- Surrounds the 400 V plug on the side of a compressor shell and carries the cover that keeps the plug from working loose.
- Datum: the shell's upright axis, at the height of the plug's middle; x points out through the plug.
- Shell: steel, 170 mm outside diameter, up to 85 °C.
- Plug: 42 mm diameter, from x = 88 to 112. It is pushed on along x. Its 16 mm neck and the cable leave straight down.
- Cover: flat plate, 104 mm wide and 56 mm high, centred on the plug, its back at x = 112.5. Two M4 screws hold it, 44 mm to either side.
- The cover is taken off for service, from outside only.
- Made by a sheet-metal shop without forming tools; 300 a year.

A hood of one folded sheet does this: roof, two walls, and a lip on each wall for the cover. The underside stays open for the cable. It is laser cut from 2 mm DC01, which folds and welds well, and painted with the capsule. The second wall needs a gooseneck punch to clear the first.

The walls stand 56 mm apart inside, 7 mm from the plug on each side, and the roof lies 5 mm above it. The lips' faces are 112.5 mm from the shell's axis. The cover therefore sits 0.5 mm off the plug, which cannot creep off its pins.

The roof's inner edge is cut to the shell's curve. The walls end square, and the weld fills the 0.7 to 1.5 mm left there.

An M4 thread has not quite three turns in 2 mm, so each lip has a 5.4 mm hole for a self-clinching nut. The lips are 28 mm high, half the height of the walls.

The part in OpenSCAD (millimetres):

```openscad
// Terminal fence. A hood on the shell, open below for the cable. The origin lies on the capsule's axis, level with the roof's underside.

$fn = 96;
eps = 0.01;

CLINCH_4 = [5.4, 7.9, 2];  // self-clinching nut: hole, body, height
SHELL_D = 170;
TERMINAL_T = 3;
PLUG_T = 24;
// round the terminal; its cover keeps the plug on
FENCE_W = 60;
FENCE_H = 56;
FENCE_T = 2;
FENCE_LIP = 24;
FENCE_SCREW = 44;
FENCE_FACE = SHELL_D / 2 + TERMINAL_T + PLUG_T + 0.5;
WELD_PLAY = 0.1;

half = FENCE_W / 2 - 2 * FENCE_T;
outside = SHELL_D + WELD_PLAY;
face = FENCE_FACE - 2 * FENCE_T;
root = sqrt(pow(outside / 2, 2) - pow(half, 2));
middle = FENCE_T - FENCE_H / 2;

// The section of a 90 degree bend and its leg. Origin: the flat's edge, on the inside face; height: measured outside.
module flange(height, t) {
    polygon(concat(
        [for (a = [-90:3:0]) [t * cos(a), t + t * sin(a)]],
        [[t, height - t], [2 * t, height - t]],
        [for (a = [0:-3:-90]) [2 * t * cos(a), t + 2 * t * sin(a)]],
        [[-eps, -t], [-eps, 0]]
    ));
}

// The roof and its two sides, seen along x.
module hood_section() {
    translate([-half, 0]) square([2 * half, FENCE_T]);
    for (side = [0, 1])
        mirror([side, 0])
            translate([half, 0])
                mirror([0, 1])
                    flange(FENCE_H, FENCE_T);
}

difference() {
    union() {
        translate([root, 0, 0])
            rotate([90, 0, 90])
                linear_extrude(height = face - root)
                    hood_section();

        // lips for the cover
        for (side = [0, 1])
            mirror([0, side, 0])
                translate([face, FENCE_W / 2, middle])
                    linear_extrude(height = FENCE_H / 2, center = true)
                        flange(FENCE_LIP, FENCE_T);
    }

    // the shell
    translate([0, 0, -eps])
        cylinder(d = outside, h = FENCE_T + 2 * eps, $fn = 360);

    // clinch nuts
    for (way = [-1, 1])
        translate([face, way * FENCE_SCREW, middle])
            rotate([0, 90, 0])
                cylinder(d = CLINCH_4[0], h = 2 * FENCE_T + eps);
}
```
